Water enters a small thruster past the blunt front of its motor's hub. That front needs a fairing. Datum: the hub's front face, with its centre on the shaft.

- The hub is 39.7 mm across.
- The shaft's end and a 10 mm collar stand 8 mm out of the face and turn at 3,600 rpm.
- Two pilot holes for 2.9 mm tapping screws, at 13.5 mm above and below the centre.
- A 6.3 mm cable comes straight out of the face, 14 mm to one side.
- The collar must be reachable for service.
- The space behind the face is flooded, and five 4 mm holes in the face open into it, 12 mm from the centre, at 45, 135, 180, 225 and 315 degrees from the cable; air has to get out at the start of a dive.
- Room ahead: 45 mm.
- 240 a year, for use in sea water and sand.

The shape is a pointed shell, 30 mm long and 40 mm across at its rim, so the flow reaches the hub without a step that matters. It is moulded in polycarbonate with a wall of 2.2 mm and parts at the rim.

Two screws hold it. An ordinary screwdriver needs more than the 45 mm ahead, so the thruster is first taken off the vehicle; then the cone slides forward along the cable, and the collar is open in a minute. Their heads sit 4 mm above the face in deep pockets from the front, 6.2 mm across. Each pocket, and the cable's 6.7 mm hole, runs in a tube with a wall of about 1.6 mm, so none of them opens into the hollow. The tubes stay more than 3 mm clear of the turning collar. Pockets and tubes have 1 degree of draft.

A 1.5 mm vent in the tip lets water in and out. With the shaft level it lies at mid-height, so most of the air above it leaves through the holes in the hub's face.

The part in build123d (millimetres):

```python
"""Nose cone. The origin lies on the shaft, 8 behind the hub's front face, and z runs back into the hub: the face is at z = -8 and the tip at z = -38. The cable lies at +x."""

import math
from build123d import *

SIDES = (1, -1)  # above, below
DRAFT = 1
HUB_D = 40
HUB_WALL = 2.2
BASE_FROM = -8
NOSE_TIP = -38
TAPPING_CLEAR = 3.2
NOSE_SCREW_R, NOSE_SEAT, NOSE_POCKET_D, THRUSTER_LEAD_R, THRUSTER_LEAD_D = 13.5, 4, 6.2, 14, 6.3
RIB_T = 1.6
VENT_D = 1.5


def slope(length, angle=DRAFT):
    """What a drafted face gains over this length."""
    return length * math.tan(math.radians(angle))


def ogive(start, tip, shoulder, wall=0.0):
    """Half the section of a pointed fairing, or of its hollow inside this wall."""
    way, r, knee = math.copysign(1, tip - start), HUB_D / 2 - wall, start + math.copysign(shoulder, tip - start)
    end = tip - way * 1.2 * wall
    with BuildSketch(Plane.XZ) as section:
        with BuildLine():
            Polyline((VENT_D, end), (0, end), (0, start), (r, start), (r - slope(shoulder), knee))
            ThreePointArc((r - slope(shoulder), knee), (r * 0.7, knee + (end - knee) * 0.54), (VENT_D, end))
        make_face()
    return section.sketch


def peg(d, at, way, length, angle=DRAFT):
    """A drafted boss or core pin, d across at this point and growing along its way."""
    return Solid.make_cone(d / 2, d / 2 + slope(length, angle), length, Plane(at, z_dir=way))


LEAD_HOLE_D = THRUSTER_LEAD_D + 0.4
NOSE_SCREWS = [(0, side * NOSE_SCREW_R) for side in SIDES]


def nose_hollow():
    """It leaves a tube round the lead and round each screw's pocket."""
    tubes = [*[(at, NOSE_POCKET_D) for at in NOSE_SCREWS], ((THRUSTER_LEAD_R, 0), LEAD_HOLE_D)]
    with BuildPart() as hollow:
        revolve(ogive(BASE_FROM, NOSE_TIP, 4.5, HUB_WALL), Axis.Z)
        add([peg(d + 2 * RIB_T, (x, y, BASE_FROM), (0, 0, -1), BASE_FROM - NOSE_TIP) for (x, y), d in tubes], mode=Mode.SUBTRACT)
    return hollow.part


length = BASE_FROM - NOSE_TIP
with BuildPart() as nose:
    revolve(ogive(BASE_FROM, NOSE_TIP, 5), Axis.Z)
    add(nose_hollow(), mode=Mode.SUBTRACT)
    add([peg(NOSE_POCKET_D, (x, y, BASE_FROM - NOSE_SEAT), (0, 0, -1), length) for x, y in NOSE_SCREWS], mode=Mode.SUBTRACT)
    add(peg(LEAD_HOLE_D, (THRUSTER_LEAD_R, 0, BASE_FROM), (0, 0, -1), length), mode=Mode.SUBTRACT)
    with Locations(*[(x, y, BASE_FROM) for x, y in NOSE_SCREWS]):
        Cylinder(TAPPING_CLEAR / 2, 2 * NOSE_SEAT, mode=Mode.SUBTRACT)
    Cylinder(VENT_D / 2, -2 * NOSE_TIP, mode=Mode.SUBTRACT)

result = nose.part
```
